We need the upright at the right rear of a draw-out circuit breaker's frame. It carries two insulating mouldings, and the hoist lifts the breaker by it. Positions are x right from the centre, y rearward, z up.

- Side plate: face at x = 165, up to z = 302.5. Two M6 bolts come through it at y = 357, z = 188 and 213.
- Upper moulding: its flange lies in front of the plane y = 340. M6 bolts enter from the front at x = 153.5, z = 240, 278 and 398.
- Lower moulding: its ear fills z = 82 to 104 close behind that plane, with an M6 screw from the rear at x = 153.5, z = 93. Its wall reaches x = 140.
- Hoist: a 10 mm pin along y at x = 153.5, z = 435.

Half of 65 kg hangs here, or 320 N. The closed contacts push the upper moulding rearward with 1.6 kN a side, near z = 312. Indoor switchgear; 2,000 a year.

The contacts push rearward, so the post is a channel that is deeper than wide: 32 mm front to back and 23 mm across, in 2.5 mm S235. Its web faces forward as the seat of the upper moulding, and its outer flange lies flat on the side plate for welding. With only 18 mm between the flanges, a press brake's punch has no room, so the channel is roll-formed, then laser-cut, and zinc-plated after welding.

The 2 mm bends leave 14 mm of flat web inside, enough for clinch nuts of 11 mm. Each nut's 8.7 mm hole is in the web, and the nut sits on the side away from its screw's head, so tightening pulls it in.

The flanges stop at z = 108 to clear the lower moulding's ear. Only a 14 mm tongue of the web runs on to z = 82 for its screw. The nut's centre is 7 mm from the tongue's edges, and makers of clinch nuts ask for about 8.6 mm, so a fixture must hold both edges while the nut is pressed in, or they bulge and the nut grips less.

The lifting hole is 11 mm, with 11.5 mm of steel above it. Its bearing stress is 320 N / (10 × 2.5 mm) = 13 MPa.

The part in CadQuery (millimetres):

```python
"""Right post."""

import cadquery as cq

CLEAR = {3: 3.4, 4: 4.5, 5: 5.5, 6: 6.6, 8: 9, 10: 11}
CLINCH = {4: (5.4, 7.9, 2), 5: (6.4, 8.7, 2), 6: (8.7, 11, 4)}  # clinch nuts by thread: hole, outside, height
FRAME_IN = 165
POST_Y, POST_BACK, POST_IN, POST_T, POST_TOP = 340, 372, 142, 2.5, 452
POST_X = (POST_IN + FRAME_IN) / 2
POST_BOLTS, POST_HOLES, POST_EYES = [[(357, z) for z in heights] for heights in ((188, 213), (160, 255, 275), (362,))]
UPPER_BOLT_Z = (240, 278, 398)
LOWER_EAR_Z = 93

width, depth, height = FRAME_IN - POST_IN, POST_BACK - POST_Y, POST_TOP - 108

inside = (
    cq.Workplane("XY", origin=(POST_X, POST_Y + POST_T, 108))
    .box(width - 2 * POST_T, depth - POST_T, height, centered=(True, False, False))
    .edges("|Z and <Y")
    .fillet(2)
)
channel = (
    cq.Workplane("XY", origin=(POST_X, POST_Y, 108))
    .box(width, depth, height, centered=(True, False, False))
    .edges("|Z and <Y")
    .fillet(2 + POST_T)
    .cut(inside)
    .edges("|X and >Y and >Z")
    .fillet(4)
)

tongue = (
    cq.Workplane("XY", origin=(POST_X, POST_Y, 82))
    .box(14, POST_T, 28, centered=(True, False, False))
    .edges("|Y and <Z")
    .fillet(3)
)
channel = channel.union(tongue)

back = cq.Workplane("XZ", origin=(POST_X, POST_Y + POST_T, 0))
channel = channel.cut(back.pushPoints([(0, 435)]).circle(11 / 2).extrude(POST_T))  # for the lifting yoke
slot = (
    cq.Workplane("XY", origin=(POST_X, POST_Y, 331))
    .box(7, POST_T, 28, centered=(True, False, True))
    .edges("|Y")
    .fillet(1)
)
channel = channel.cut(slot)
channel = channel.cut(
    back.pushPoints([(0, z) for z in (LOWER_EAR_Z, *UPPER_BOLT_Z)]).circle(CLINCH[6][0] / 2).extrude(POST_T)
)

side = cq.Workplane("YZ", origin=(FRAME_IN, 0, 0))
channel = channel.cut(side.pushPoints(POST_BOLTS).circle(CLEAR[6] / 2).extrude(-POST_T))
channel = channel.cut(side.pushPoints(POST_HOLES + POST_EYES).circle(5 / 2).extrude(-POST_T))

result = channel
```
